A soft vacuum cup hangs from a gripper's hollow stem. This part is the hard core that links the two and passes the air. Depths are measured from its mounting face, along the bore.

- Stem: 3/8-18 NPT male, 12.5 mm bore, entering up to 10 mm. Its taper wedges the port outward.
- Soft TPE hub: moulded round this part from 5 mm down, 26 mm across at its top. The hub's air opening has its floor at 18.2 mm, and at least 1 mm of TPE must cover this part there.
- Mould: it closes against this part at 5 mm depth. A pin in the bore keeps melt out at the buried end.
- Pull between hub and stem: 54 N in use, 215 N at worst.
- Tightened to 10 N m with an open spanner, without gripping the hub.
- Indoors, 5 to 45 °C. 3,000 a year.

The stem's wedging sets the length. No groove may thin the wall in the first 10 mm, so the holding groove starts at 10.5 mm. With 4.5 mm of groove and a 2 mm flange, the part ends at 17 mm and leaves 1.2 mm for the TPE cover.

The groove is 18.6 mm across behind a 22 mm flange, so the hub hooks 1.7 mm deep. At 215 N that ledge of 108 mm² sees 2 MPa. The shank is also primed for a bond, and the flange is knurled against turning.

A 24.5 mm shoulder stands proud of the 23 mm head and gives the mould a flat ring to close on. The thread fades out 0.3 mm short of the buried end, so the pin can seal there. The bore is 14.5 mm, wider than the stem's.

Two flats, 21 mm apart, take the spanner and leave 1.9 mm of wall at the countersink.

All the round features come from one set-up on 25 mm bar. C360 brass cuts cleanly and needs no plating.

CAD program (CadQuery, mm):

```python
"""Insert, built on the bore. z runs from the cup's lip plane toward the mount:
the buried end is at z = 12.4 and the mounting face at z = 29.4."""

from math import ceil, radians, tan
import cadquery as cq

CONE_DEPTH = 7.7  # from the cup's lip plane to the mouth of the hub's air opening
OPENING_DEPTH = 3.5
LEDGE_T = 1.2
SHANK_D = 22  # flange and barrel; leaves 2.7 mm of brass round the stem
SHANK_L = 12  # all of it primed and bonded to the hub
SHANK_R = 0.5  # at the buried end and in the groove's corners
FLANGE_T = 2
GROOVE_D = 18.6  # the hub hooks behind the flange here, against pulling out
GROOVE_W = 4.5
SHOULDER_D = 24.5  # the mould shuts off on its face
SHOULDER_T = 1
HEAD_D = 23
HEAD_H = 5
HEAD_CHAMFER = 0.5
FLATS_AF = 21  # two flats for a 21 mm spanner
FLATS_H = 4.7
PITCH = 25.4 / 18
TAPER = 1 / 16  # on the diameter
THREAD_ANGLE = 60
PITCH_D = 15.93  # at the mounting face
MINOR_D = 14.8  # at the mounting face
ROOT_FLAT = 0.1
BORE_D = 14.5
THREAD_L = 16.7  # it runs out in the bore's mouth on the cup side
RUN_OUT_TURNS = 0.5
LEAD_IN_D = 17.2  # 90 degree countersink for the stem
FLOOR_Z = CONE_DEPTH + OPENING_DEPTH
INSERT_Z = FLOOR_Z + LEDGE_T
INSERT_L = SHANK_L + HEAD_H
HEIGHT = INSERT_Z + INSERT_L
HUB_TOP_Z = INSERT_Z + SHANK_L
GROOVE_Z = INSERT_Z + FLANGE_T
FLANK = tan(radians(THREAD_ANGLE / 2))
MAJOR_D = PITCH_D + (PITCH / 2 - ROOT_FLAT) / FLANK  # at the mounting face
RUN_OUT_L = RUN_OUT_TURNS * PITCH
RUN_OUT_D = MAJOR_D - (THREAD_L - RUN_OUT_L) * TAPER  # at the root, where the run-out begins
TAPER_L = (MINOR_D - BORE_D) / TAPER  # the tapered crests run out in the parallel bore
LEAD_IN_H = (LEAD_IN_D - MINOR_D) / (2 - TAPER)


def shank_section():
    """Half section of the insert's buried shank, which is also its seat in the hub."""
    groove_top = GROOVE_Z + GROOVE_W
    # The flange's rim is knurled against turning; it is drawn smooth
    return (
        cq.Workplane("XZ")
        .moveTo(0, INSERT_Z)
        .lineTo(SHANK_D / 2 - SHANK_R, INSERT_Z)
        .tangentArcPoint((SHANK_D / 2, INSERT_Z + SHANK_R), relative=False)
        .lineTo(SHANK_D / 2, GROOVE_Z)
        .lineTo(GROOVE_D / 2 + SHANK_R, GROOVE_Z)
        .tangentArcPoint((GROOVE_D / 2, GROOVE_Z + SHANK_R), relative=False)
        .lineTo(GROOVE_D / 2, groove_top - SHANK_R)
        .tangentArcPoint((GROOVE_D / 2 + SHANK_R, groove_top), relative=False)
        .lineTo(SHANK_D / 2, groove_top)
        .lineTo(SHANK_D / 2, HUB_TOP_Z - SHOULDER_T)
        .lineTo(SHOULDER_D / 2, HUB_TOP_Z - SHOULDER_T)
        .lineTo(SHOULDER_D / 2, HUB_TOP_Z)
        .lineTo(0, HUB_TOP_Z)
        .close()
    )


def root_d(depth):
    """Diameter of the thread's root, so far under the mounting face."""
    fading = BORE_D + (RUN_OUT_D - BORE_D) * (THREAD_L - depth) / RUN_OUT_L
    return min(MAJOR_D - depth * TAPER, fading)


def thread_section(turns):
    """Section of the tapered right-hand thread groove, so many turns from its inner end."""
    z = HEIGHT - THREAD_L + turns * PITCH
    root = root_d(HEIGHT - z) / 2
    mouth = PITCH - ROOT_FLAT / 4  # the groove's width just inside the crests
    depth = (mouth - ROOT_FLAT) / 2 / FLANK
    return (
        cq.Workplane("XZ")
        .polyline(
            [
                (root, z - ROOT_FLAT / 2),
                (root, z + ROOT_FLAT / 2),
                (root - depth, z + mouth / 2),
                (root - depth, z - mouth / 2),
            ]
        )
        .close()
        .rotate((0, 0, 0), (0, 0, 1), 360 * turns)
        .val()
    )


# Round head with two spanner flats
body = (
    cq.Workplane("XY", origin=(0, 0, HUB_TOP_Z))
    .circle(HEAD_D / 2)
    .extrude(HEAD_H)
    .faces(">Z")
    .edges()
    .chamfer(HEAD_CHAMFER)
)
flats = (
    cq.Workplane("XY", origin=(0, 0, HEIGHT))
    .rarray(1, (SHOULDER_D + FLATS_AF) / 2, 1, 2)
    .rect(SHOULDER_D, (SHOULDER_D - FLATS_AF) / 2)
    .extrude(-FLATS_H)
)
body = body.cut(flats)

# Shank with flange, groove and shoulder
body = body.union(shank_section().revolve(360, (0, 0, 0), (0, 1, 0)))

# Bore: parallel length, taper and lead-in
bore = (
    cq.Workplane("XZ")
    .polyline(
        [
            (0, INSERT_Z),
            (BORE_D / 2, INSERT_Z),
            (BORE_D / 2, HEIGHT - TAPER_L),
            (LEAD_IN_D / 2 - LEAD_IN_H, HEIGHT - LEAD_IN_H),
            (LEAD_IN_D / 2, HEIGHT),
            (0, HEIGHT),
        ]
    )
    .close()
    .revolve(360, (0, 0, 0), (0, 1, 0))
)
body = body.cut(bore)

# Pipe thread, turn by turn from the cup side out through the mounting face
for turn in range(ceil(THREAD_L / PITCH)):
    sections = [thread_section(turn + angle / 360) for angle in range(0, 361, 15)]
    body = body.cut(cq.Workplane(obj=cq.Solid.makeLoft(sections)))

result = body
```
